On the right of a small tractor frame, a rail must join a front block to the backbone and also stop the swinging front axle. Measured from the block's front end and its underside, the block runs to 20.5 and is 14 mm high, with M3 threads at 4 and 15.5, 4.5 up. The backbone's tongue runs from 70.5 to a step at 93.5, with threads at 75.5 and 87.5, 7 up. Both are 33 mm wide, and the frame may be 39 mm wide. An upright plate stands on the block from 0 to 8, reaches out over the rail, and must bear on the block alone. The axle's 34 mm barrel crosses at 28.5 with its axis 36 up; it must stop at about 13° of tilt, pressing down with up to 145 N. Forty are needed a year.

The frame's width leaves 3 mm on each side, so this is a flat strip, laser cut from 3 mm 6061-T6 sheet, then drilled and countersunk. Flat heads stay within the 39 mm.

The height comes from the stop. At 13.3° of tilt and 19.5 mm from the centre, the barrel's underside is 17/cos 13.3° + 19.5 × tan 13.3° = 22 mm below the axis, so the top edge is 14 mm up.

The stop load falls between the screws at 15.5 and 75.5. It bends the strip with 145 × 13 × 47/60 = 1,480 Nmm, or 15 MPa.

The first 9 mm of the top edge are 0.3 mm lower, so that the upright plate stands on the milled block and not on a cut edge. The strip is 93 mm long and ends 0.5 mm short of the backbone's step, so it never decides the frame's length.

The model, in build123d:

```python
"""Right side rail.

The origin lies on the axle barrel's axis, 28.5 behind the block's front end and 36 above its underside, at the rail's inner face.
y points up and z outward; x points to the rear until the last step mirrors the rail, and then to the front.
"""

from build123d import *

BELLY_Z = -36
RAIL_TOP = -22
FRONT_PLATE = (-28.5, -20.5)
REAR_PLATE = (65, 72.5)
CARRIER = (FRONT_PLATE[1] + 1, REAR_PLATE[0] - 1)
RAIL_T = 3
RAIL_END = REAR_PLATE[0] - 0.5
RAIL_RELIEF = 0.3
RAIL_SCREWS = [(-24.5, -31.5), (-13, -31.5), (47, -29), (59, -29)]
CLEAR = {2: 2.2, 2.5: 2.7, 3: 3.2}
COUNTERSINK = {2: 4.6, 3: 6.8}
ZP = Vector(0, 0, 1)
CUT = Mode.SUBTRACT
UPRIGHT = (Align.CENTER, Align.CENTER, Align.MIN)


def slab(x, y, z, mode=Mode.ADD):
    with Locations((sum(x) / 2, sum(y) / 2, sum(z) / 2)):
        Box(*(abs(b - a) for a, b in (x, y, z)), mode=mode)


def post(at, way, d, length, mode=Mode.ADD):
    with Locations(Plane(at, z_dir=way)):
        Cylinder(d / 2, length, align=UPRIGHT, mode=mode)


def hole(at, way, d, depth, lead=0):
    post(at, way, d, depth, CUT)
    if lead:
        with Locations(Plane(at, z_dir=way)):
            Cone(d / 2 + lead, d / 2, lead, align=UPRIGHT, mode=CUT)


def countersunk(at, way, m, depth):
    hole(at, way, CLEAR[m], depth, lead=(COUNTERSINK[m] - CLEAR[m]) / 2)


def make_side_rail():
    with BuildPart() as part:
        slab((FRONT_PLATE[0], RAIL_END), (BELLY_Z, RAIL_TOP), (0, RAIL_T))
        slab((FRONT_PLATE[0], CARRIER[0]), (RAIL_TOP - RAIL_RELIEF, RAIL_TOP), (0, RAIL_T), CUT)  # the upright plate stands on the front block, not on a cut edge
        for y, z in RAIL_SCREWS:
            countersunk((y, z, RAIL_T), -ZP, 3, RAIL_T)
    return part.part


with BuildPart() as part:
    add(make_side_rail())
    mirror(about=Plane.YZ, mode=Mode.REPLACE)

result = part.part
```
